We need the cross members that anchor a tall equipment column to its welded steel base: two per machine, 80 a year.

Each lies under a 1.5 mm deck, between two lengthwise members whose inner faces are 554 mm apart. The deck's skirt hides 28 mm of height. The column is bolted down from above with M8 screws after everything is welded and coated, and nobody can hold a nut from below by then.

Measured from the machine's middle, the front row of screws stands at ±60 and ±125 mm, the rear row at ±60 and ±180 mm. When the machine is about to tip, each screw of the rear row pulls up with 400 N. Dry indoor use.

The screws need captive threads inside a closed base, so I take a 40 x 25 x 1.5 tube in S235, sawn to 554 mm and welded in. It fits the 28 mm of height.

The top wall has 10.5 mm holes for M8 weld nuts, which hang inside. Under each is an 18 mm hole, since a nut 14 across flats measures 16.2 over its corners and has to pass from below.

Both rows' positions are drilled in every tube, six in all. One part then serves front and rear, and two holes stay empty.

With four pulls of 400 N on a 554 mm span the moment is 126 N m. At a pair of holes the section modulus falls to about 920 mm³, which gives some 137 MPa. S235 carries that even without help from the deck.

CAD program (CadQuery, mm):

```python
"""Column tube. It has the holes of both rows."""

import cadquery as cq

SIDES = (1, -1)  # right, then left
WELD_NUT_HOLE = 10.5

TUBE_W, TUBE_H, TUBE_WALL = 40, 25, 1.5  # frame under the deck
RUNNER_X = 297
CROSS_L = 2 * RUNNER_X - TUBE_W
COLUMN_BOLT_X, COLUMN_BOLT_Y = ((60, 125), (60, 180)), (38, 262)  # front row, then rear row; the front screws stand further in, clear of lugs inside the column above them
COLUMN_BOLTS_XY = [(s * x, y) for row, y in zip(COLUMN_BOLT_X, COLUMN_BOLT_Y) for x in row for s in SIDES]


def holes(places, z, d, depth):
    return cq.Workplane("XY", origin=(0, 0, z)).pushPoints(places).circle(d / 2).extrude(depth)


def make_cross_tube():
    bore = (
        cq.Workplane("XY")
        .box(CROSS_L, TUBE_W - 2 * TUBE_WALL, TUBE_H - 2 * TUBE_WALL)
        .edges("|X")
        .fillet(TUBE_WALL)
    )
    return cq.Workplane("XY").box(CROSS_L, TUBE_W, TUBE_H).edges("|X").fillet(2 * TUBE_WALL).cut(bore)


row = [(x, 0) for x in sorted({x for x, _ in COLUMN_BOLTS_XY})]
result = (
    make_cross_tube()
    .cut(holes(row, TUBE_H / 2, WELD_NUT_HOLE, -TUBE_WALL))
    .cut(holes(row, -TUBE_H / 2, 18, TUBE_WALL))  # the weld nuts pass
)
```
